A tank crawler is lowered and hauled back by one M10 swivel eye at its stern, and this part carries the eye. Measured from the deck's top face and forward from its rear edge, the eye screws into a face that looks aft, 67 mm up and 4 mm forward. The 6 mm deck has holes for M8 screws from below at 12 and 32 mm forward. A bridge, 20 mm thick, crosses above; its underside is 177 mm up and has an M8 thread at 233 mm forward, in line with the deck holes. The strain line pulls straight aft with up to 2200 N. Behind the bridge, nothing may rise above its underside, and a sensor guard hangs 13 mm to the left of the screws' plane. It works in water; 12 a year.

The pull acts 67 mm above the deck and tips the part aft with 147 N·m. On its foot alone, the front screw would pry at the 6 mm deck with about 4.9 kN. So the part runs forward to the bridge, whose underside holds the nose down with 147.4/0.229 = 644 N.

It all lies in one plane, so I cut it from 20 mm 6061-T6 plate by water jet, mill the foot, the nose's top and the eye's face flat and square, then drill and tap it. That leaves 3 mm to the sensor guard.

The sloping arm deepens from 20 mm at the nose to about 34 mm at the knee, as the bending grows. At the knee that gives 644 × 193/3850 = 32 MPa. A 20 mm radius eases the inner corner.

The leg is 36 mm deep and takes both foot screws in threads 21 mm deep. The eye's M10 thread is as deep. One plain hole at the nose takes the bridge screw from below.

The part in build123d (millimetres):

```python
"""Stay. It carries the swivel eye. Its foot takes the pull into the deck, and the bridge holds its nose down. It is drawn with x aft and y up: the deck's top face lies at y = 128, its rear edge at x = 505."""

from build123d import *

PITCH = {3: 0.5, 4: 0.7, 5: 0.8, 6: 1, 8: 1.25, 10: 1.5}  # ISO metric coarse threads
CLEAR = {3: 3.4, 4: 4.5, 5: 5.5, 6: 6.6, 8: 9, 10: 11}  # ISO 273 clearance holes
X = Vector(1, 0, 0)
Y = Vector(0, 1, 0)
DOWN = (Align.CENTER, Align.CENTER, Align.MAX)
DECK_TOP = 128
STAY_Y, STAY_T, STAY_H, STAY_LEG, STAY_KNEE, EYE_Z = 11, 20, 20, (465, 501), (190, 212), 195  # the knee's inner and outer height
STAY_FEET = [(STAY_LEG[0] + 8, STAY_Y), (STAY_LEG[1] - 8, STAY_Y)]
BRIDGE_X = 262
BRIDGE_T = 20
BRIDGE_TOP = 342
BRIDGE_HALF = [(62, BRIDGE_TOP), (125, 252), (125, DECK_TOP), (103, DECK_TOP), (103, 246), (62, 305)]  # the far leg mirrors the near one
BRIDGE_UNDER = BRIDGE_HALF[-1][1]


def holes(points, normal, d, depth):
    """Holes from these points into a face that looks along the normal."""
    with Locations(*[Plane(tuple(p), z_dir=normal) for p in points]):
        Cylinder(d / 2, depth, align=DOWN, mode=Mode.SUBTRACT)


def tapped(points, normal, m, depth):
    """Blind threads, drilled three pitches deeper than they are tapped."""
    holes(points, normal, m, depth)
    holes(points, normal, round(m - PITCH[m], 1), depth + 3 * PITCH[m])


(front, back), pad, low = STAY_LEG, BRIDGE_X + BRIDGE_T + 8, BRIDGE_UNDER - STAY_H
with BuildPart() as stay:
    with BuildSketch() as side:
        Polygon((BRIDGE_X, low), (pad, low), (front, STAY_KNEE[0]), (front, DECK_TOP), (back, DECK_TOP), (back, STAY_KNEE[1]), (pad, BRIDGE_UNDER), (BRIDGE_X, BRIDGE_UNDER), align=None)
        fillet([v for v in side.vertices() if v.X == front and v.Y > DECK_TOP], 20)
        fillet([v for v in side.vertices() if v.X == back and v.Y > DECK_TOP], 4)
    extrude(amount=STAY_T)
    holes([(BRIDGE_X + BRIDGE_T / 2, low, STAY_T / 2)], -Y, CLEAR[8], STAY_H)
    tapped([(x, DECK_TOP, STAY_T / 2) for x, _ in STAY_FEET], -Y, 8, 21)
    tapped([(back, EYE_Z, STAY_T / 2)], X, 10, 21)

result = stay.part
```
